At the end of its stroke, the flat aluminium piston of a small air cylinder must land on something soft instead of on the end cap. The cap's inner face is the datum. It has a ring groove 1.5 mm deep, between diameters of 10.4 and 14 mm, whose inner wall is flared out to 11 mm over the last 0.5 mm once the soft part is in place. A 1.1 mm air duct opens in the groove's floor, 6.1 mm from the axis, and must stay open. The piston presses with up to 173 N, in greased air at 5 to 50 °C, and has to stop 1 mm short of the cap. Each cylinder takes two, so 40,000 are needed a year.

The ring has to give under each landing and stay in its groove, so it is moulded in TPU. It stands 1 mm proud and is 2.5 mm tall in all.

Its foot is 0.25 mm larger outside and 0.25 mm smaller inside than the groove, so it is squeezed in. Above the foot the inner side slopes out to 11 mm, and the cap's flared wall bears on that slope and holds the ring down.

A 3 mm gap lies over the duct, leaving room on both sides of the 1.1 mm hole. The top face is 1.3 mm wide and keeps about 47 mm² after the gap, so 173 N gives 3.7 MPa. The sides above the foot taper, which also frees the ring from the mould.

CAD program (CadQuery, mm):

```python
"""Inner bumper; z = 0 is the top of its foot, 0.5 mm below the cap's inner face, and z runs toward the piston."""

import cadquery as cq

EDGE = 0.2
BUMPER_OD, BUMPER_ID, BUMPER_SUNK, BUMPER_PROUD, BUMPER_GAP, BUMPER_GRIP = 14, 10.4, 1.5, 1, 3, 0.25
FLARE = 0.3
FLARE_H = 0.5


def section(*corners):
    """Half section of a round piece, from (diameter, z) corners."""
    return cq.Workplane("XZ").polyline([(d / 2, z) for d, z in corners]).close()


foot, top = FLARE_H - BUMPER_SUNK, FLARE_H + BUMPER_PROUD
inner, outer, neck = BUMPER_ID - BUMPER_GRIP, BUMPER_OD + BUMPER_GRIP, BUMPER_ID + 2 * FLARE
# a little wider than its groove; the gap lies over the cushion duct
bumper = (
    section((inner, 0), (inner, foot), (outer, foot), (outer, 0), (BUMPER_OD - EDGE, top), (neck + EDGE, top), (neck, FLARE_H))
    .revolve(360, (0, 0, 0), (0, 1, 0))
    .cut(cq.Workplane("XY").box(BUMPER_OD, BUMPER_GAP, BUMPER_OD).translate((BUMPER_OD / 2, 0, 0)))
)

result = bumper
```
